Keep a condensing unit's warm air out of the food space above it and out of the intake space in front of it, where room air comes up through the floor, in a vending cabinet built 200 times a year. Heights count from the cabinet's floor plate, widths from its centre plane, depths from the front face of the rail under the unit. The side skins are 957.6 mm apart, with lower corners of 128.8 mm radius; the frame above has its underside at 528.8 mm, and the rear ring stands 573.5 mm back. The unit, centred 150 mm to the right, pokes forward through the barrier: two feet, 420 mm wide over both, from 80 to 100 mm high, and fins 340 mm wide up to 410 mm. Each foot is an angle of 2 mm sheet with its flange at the bottom, pointing outward; between the feet, under the unit's tray, a space 356 mm wide and 18 mm high is open from front to back. Floor runners 40 mm square lie at ±300 mm, and rear uprights of the same size at ±420 mm. Two refrigerant pipes rise at 310 and 347 mm, 492 and 500 mm back, 6.4 and 21.6 mm thick. On its front the wall carries two loudspeakers (at -320 and -160 mm, 214 mm high), the holder of a waste pan (screws at -340 and -160 mm, 509 mm high) and the main switch (at 364 mm, 294 mm high), together under 3 kg with the pan full. Cables pass the wall behind the switch, at -100 mm, 334 mm high, and at 459 mm, 474 mm high; they pass the roof at 20 mm, 340 mm back. Four M6 bolts come down through the frame at ±120 and ±360 mm, 60 mm back.

Wall and roof are one sheet with a single fold, so no seam runs between them where warm air could leak. It carries little load, and 1 mm steel does. The blank is laser-cut, folded, welded in and coated with the cabinet.

The sheet reaches from skin to skin and follows their lower corners. Its openings should be tight, because each gap lets warm air back to the condenser's inlet: 0.5 mm beside the runners, 2 mm beside the unit's feet, 3 mm beside the fins and 4 mm above them. One slot straight across both feet would leave 356 × 18 mm open under the unit's tray and 32 × 22 mm over each foot's flange, 78 cm² in all. So the cut-out follows the feet and tray 2 mm clear: between the feet the sheet stays standing, 352 mm wide and up to a height of 96 mm, and over the flanges it comes down to 84 mm. The window for the fins, 346 mm wide, starts at 96 mm too, and so leaves that strip whole. The pipes get one window of 63 × 80 mm, wide enough to thread them through; a rubber seal closes it afterwards. Smaller holes take cables, screws and the bolts that come down through the frame.

The part in build123d (millimetres):

```python
"""Baffle. Wall and roof of the condenser's bay, from skin to skin, meant to let the fan draw only room air and blow only out of the back.

x runs to the right from the centre plane, y back from the door's face, z up from the ground.
The brief's heights start at the floor plate's top, z = 86.2, and its depths at the rail's front face, y = 225.
"""

import math
from build123d import *

UP, DOWN, FRONT, BACK, LEFT, RIGHT = (0, 0, 1), (0, 0, -1), (0, -1, 0), (0, 1, 0), (-1, 0, 0), (1, 0, 0)
BOTH = (-1, 1)
CLEAR = {3: 3.4, 4: 4.5, 5: 5.5, 6: 6.6, 8: 9}  # clearance holes by thread
PILOT = 3.2  # for 4.2 tapping screws in sheet


def spaced(middle, pitch, count):
    return [middle + (k - (count - 1) / 2) * pitch for k in range(count)]


CONDENSING_UNIT_W = 420  # frame width, across the air
CONDENSING_UNIT_H = 330  # height
CONDENSING_UNIT_HY = 400  # between the mounting holes along the air
WIDTH, DEPTH, HEIGHT = 960, 800, 1950
UNDERSIDE, CORNER = 85, 130
HALF = WIDTH / 2
FRONT_VIEW = (-HALF, HALF, UNDERSIDE, HEIGHT, CORNER)
SKIN, PLATE, LINER = 1.2, 1.5, 1  # sheet gauges
DOOR, SEAM = 47, 3
BODY_Y = DOOR + SEAM
TUBE = 40
BAY = 400  # half the clear width between the uprights
POST_X = BAY + TUBE / 2
POST_Y = (BODY_Y + PLATE + TUBE / 2, DEPTH - PLATE - TUBE / 2)
FRAME_LOW = UNDERSIDE + SKIN + TUBE
DECK = 655
FLOOR_Z = DECK + LINER
LINER_Y = 410
BEAM_RAIL_Y, BOX_RAIL_Y = 285, LINER_Y + TUBE / 2
CASTOR_X = 300
UNIT_AT = (150, 445, FRAME_LOW + TUBE)  # condensing unit
BAFFLE_Y = UNIT_AT[1] - CONDENSING_UNIT_HY / 2 - TUBE / 2
BAY_ROOF = DECK - TUBE
PIPE_HOLE = (301, 364, 668, 748)
GLAND_D = 50
DRAIN_AT = (-250, 150)
PAN_Z = 575
BAFFLE_PORT = (-100, 420, 20)
BREAKER_AT, BREAKER_CASE = (364, 380), (52, 130, 62)  # on the baffle, just behind the door
RELEASE_AT = (459, 560)  # the key release, in the back beside the right side
BEAM_WALL = 6
BOX = (580, 360, 150)
BOX_Z = 800
PORT_DEPTH = 115
PORT_HIGH = 144
CUT = Mode.SUBTRACT
HANGING = (Align.CENTER, Align.CENTER, Align.MAX)


def at(x, y, z, axis=UP, across=None):
    """A place whose z points along axis, and whose x along across."""
    return Location(Plane((x, y, z), x_dir=across or (BACK if axis[0] else RIGHT), z_dir=axis))


def outline(corners):
    """A face through corners (u, v), or (u, v, radius) where they are rounded."""
    edges, ends = [], []
    for a, b, c in zip([corners[-1], *corners], corners, [*corners[1:], corners[0]]):
        p = Vector(*b[:2])
        if len(b) < 3 or not b[2]:
            ends.append((p, p))
            continue
        u, v = (Vector(*a[:2]) - p).normalized(), (Vector(*c[:2]) - p).normalized()
        half = math.acos(u.dot(v)) / 2
        ends.append((p + u * (b[2] / math.tan(half)), p + v * (b[2] / math.tan(half))))
        edges.append(Edge.make_three_point_arc(ends[-1][0], p + (u + v).normalized() * (b[2] / math.sin(half) - b[2]), ends[-1][1]))
    edges += [Edge.make_line(a[1], b[0]) for a, b in zip(ends, [*ends[1:], ends[0]]) if (a[1] - b[0]).length > 1e-6]
    return Face(Wire(edges))


def rounded(u0, u1, v0, v1, r=0, inset=0):
    r = max(r - inset, 0)
    return outline([(u0 + inset, v0 + inset, r), (u1 - inset, v0 + inset, r), (u1 - inset, v1 - inset, r), (u0 + inset, v1 - inset, r)])


def disc(u, v, d):
    return Face(Wire.make_circle(d / 2, Plane((u, v, 0))))


def folded(line, t, r=None):
    """The section of a bent strip. line runs along one face and the metal lies to its left; a corner may name its inside radius."""
    ways = [(Vector(*b[:2]) - Vector(*a[:2])).normalized() for a, b in zip(line, line[1:])]
    near, far = [], []
    for p, a, b in zip(line, [ways[0], *ways], [*ways, ways[-1]]):
        turn, inner = a.cross(b).Z, p[2] if len(p) > 2 else r or t
        q = Vector(*p[:2]) + Vector(-a.Y - b.Y, a.X + b.X) * (t / (1 + a.dot(b)))
        radii = (0, 0) if abs(turn) < 1e-9 else (inner + t, inner) if turn > 0 else (inner, inner + t)
        near.append((*p[:2], radii[0]))
        far.append((q.X, q.Y, radii[1]))
    return outline(near + far[::-1])


def prism(faces, axis, start, end, mode=Mode.ADD):
    """Extrudes a section from start to end along "x" (drawn in y, z), "y" (drawn in x, z) or "z" (drawn in x, y)."""
    plane, way = {"x": (Plane.YZ.offset(start), RIGHT), "y": (Plane.XZ.offset(-start), BACK), "z": (Plane.XY.offset(start), UP)}[axis]
    extrude([plane * f for f in (faces if isinstance(faces, list) else [faces])], amount=end - start, dir=way, mode=mode)


def bores(places, d, depth):
    """Holes that go into the work from each place, as a screw's shank does."""
    with Locations(*places):
        Cylinder(d / 2, depth, align=HANGING, mode=CUT)


EBOX = at(0, BOX_RAIL_Y + TUBE / 2, BOX_Z, BACK, LEFT)
BOX_PORTS = [EBOX * at(BOX[0] / 2, PORT_HIGH, PORT_DEPTH, RIGHT), EBOX * at(-BOX[0] / 2, PORT_HIGH, PORT_DEPTH, LEFT), EBOX * at(-20, -BOX[1] / 2, PORT_DEPTH, FRONT), EBOX * at(-BOX[0] / 2, -10, 85, LEFT)]
GLAND = Pos(BOX_PORTS[2].position.X, BOX_PORTS[2].position.Y, BAY_ROOF)
BEAM_BOLTS = [Pos(x, BEAM_RAIL_Y, FLOOR_Z + BEAM_WALL) for x in spaced(0, 240, 4)]
BEAM_NUTS = [at(p.position.X, BEAM_RAIL_Y, DECK - TUBE - LINER, DOWN) for p in BEAM_BOLTS]
BREAKER = at(BREAKER_AT[0], BAFFLE_Y - LINER, BREAKER_AT[1], FRONT)
BREAKER_SCREWS = [BREAKER * Pos(0, s * (BREAKER_CASE[1] / 2 + 6), 2) for s in BOTH]
RELEASE_BUSH = at(RELEASE_AT[0], BAFFLE_Y - LINER, RELEASE_AT[1], FRONT)
SPEAKERS = [at(x, BAFFLE_Y - LINER, 300, FRONT) for x in (-320, -160)]
SPEAKER_SCREWS = [p * Pos(s * 56, 0, 2) for p in SPEAKERS for s in BOTH]
PAN_SCREWS = [at(x, BAFFLE_Y - LINER - PLATE, PAN_Z + 20, FRONT) for x in spaced(DRAIN_AT[0], 180, 2)]

front, half = BAFFLE_Y - LINER, HALF - SKIN
with BuildPart() as baffle:
    prism(folded([(DEPTH - PLATE, BAY_ROOF), (front, BAY_ROOF), (front, UNDERSIDE + SKIN)], LINER), "x", -half, half)
    prism(rounded(*FRONT_VIEW, SKIN), "y", front, DEPTH, Mode.INTERSECT)
    prism([rounded(*spaced(s * CASTOR_X, TUBE + 1, 2), UNDERSIDE - 10, FRAME_LOW + 0.5, 1) for s in BOTH], "y", front, BAFFLE_Y, CUT)  # round the runners
    side = CONDENSING_UNIT_W / 2
    window = [(side - 34, 16), (side - 34, -2), (side + 2, -2), (side + 2, 4), (side - 28, 4), (side - 28, 22), (side - 37, 22), (side - 37, CONDENSING_UNIT_H + 4)]  # its right half, round the unit's foot, tray and fins; the sheet stays standing between the feet
    prism(Pos(UNIT_AT[0], UNIT_AT[2]) * outline([*((x, z, 2) for x, z in window), *((-x, z, 2) for x, z in window[::-1])]), "y", front, BAFFLE_Y, CUT)
    prism(disc(*BAFFLE_PORT), "y", front, BAFFLE_Y, CUT)
    bores(SPEAKER_SCREWS + PAN_SCREWS + BREAKER_SCREWS, PILOT, 8)
    bores([BREAKER], 36, LINER)
    bores([RELEASE_BUSH], 9, LINER)
    prism([*(rounded(*spaced(s * POST_X, TUBE + 1, 2), POST_Y[1] - TUBE / 2 - 0.5, DEPTH + 10, 1) for s in BOTH), rounded(*PIPE_HOLE, 8)], "z", BAY_ROOF - LINER, BAY_ROOF, CUT)
    bores(BEAM_NUTS, CLEAR[6], 5)
    bores([GLAND], GLAND_D, LINER)

result = baffle.part
```
